Inside a generator's terminal box, a sheet-metal chassis with breakers stands above the round steel barrel of the alternator. Two of its supports lie well off the barrel's crown. Design that support.

All heights are from the shaft line. The barrel is 392 mm in outside diameter. The support's upright axis is 98 mm to the side of the shaft. The chassis floor is 3 mm thick, with its underside level at 225 mm, and an M8 x 20 bolt comes down through it.

The engine shakes the switchgear at 25 and 50 Hz. Allow 200 N sideways at the top of each support. The box keeps rain off. At 300 sets we use 600 a year.

A level seat on a sloping surface is the whole task. At 98 mm off centre a barrel of 196 mm radius slopes by 30°, since 98 / 196 = sin 30°. Round bar, sawn square at the top and at 30° at the foot, meets both faces without machining. S235 welds well to the barrel.

The length on the axis is 225 - 196 x cos 30° = 55.3 mm. The foot is left flat, because the barrel curves away by only about 0.3 mm across it, and the weld closes that.

With a diameter of 20 mm, 200 N at the top causes 200 x 55.3 / (π x 20³ / 32) = 14 MPa and bends the post by less than 0.01 mm, so it adds no noticeable spring under the breakers. It also leaves 6 mm of steel round the thread.

The M8 thread is 20 mm deep, and the bolt reaches 17 mm into it.

CAD program (CadQuery, mm):

```python
"""Chassis post, drawn from the middle of its top face, with z up and y away from the shaft.

AXIS_Z and CHASSIS_Z are heights above the ground, not from the shaft line.
"""

from math import asin, cos, degrees, radians, sin
import cadquery as cq

AXIS_Z = 650  # shaft line
SIDES = (-1, 1)
BARREL_D = 392
CHASSIS_Z = 875
POST_D = 20
MAIN = (497, 950)
CHASSIS_POSTS = [(MAIN[0] + s * 73, 98) for s in SIDES]
PITCH = {3: 0.5, 4: 0.7, 5: 0.8, 6: 1, 8: 1.25, 10: 1.5, 12: 1.75}


def blind_thread(body, d, depth):
    """Tapped hole in the top face, drilled three pitches deeper."""
    return (
        body.faces(">Z")
        .workplane(origin=(0, 0, 0))
        .cboreHole(d - PITCH[d], d, depth, depth + 3 * PITCH[d])
    )


def post_seat():
    """Length of a chassis post, and the barrel's slope under it."""
    slope = asin(CHASSIS_POSTS[0][1] / (BARREL_D / 2))
    return CHASSIS_Z - AXIS_Z - BARREL_D / 2 * cos(slope), degrees(slope)


def make_chassis_post():
    length, slope = post_seat()
    seat = cq.Plane(
        origin=(0, 0, -length),
        xDir=(1, 0, 0),
        normal=(0, -sin(radians(slope)), -cos(radians(slope))),
    )
    below = cq.Workplane(seat).rect(2 * POST_D, 2 * POST_D).extrude(2 * POST_D)
    post = cq.Workplane("XY").circle(POST_D / 2).extrude(-length - POST_D).cut(below)
    return blind_thread(post, 8, 20)


result = make_chassis_post()
```
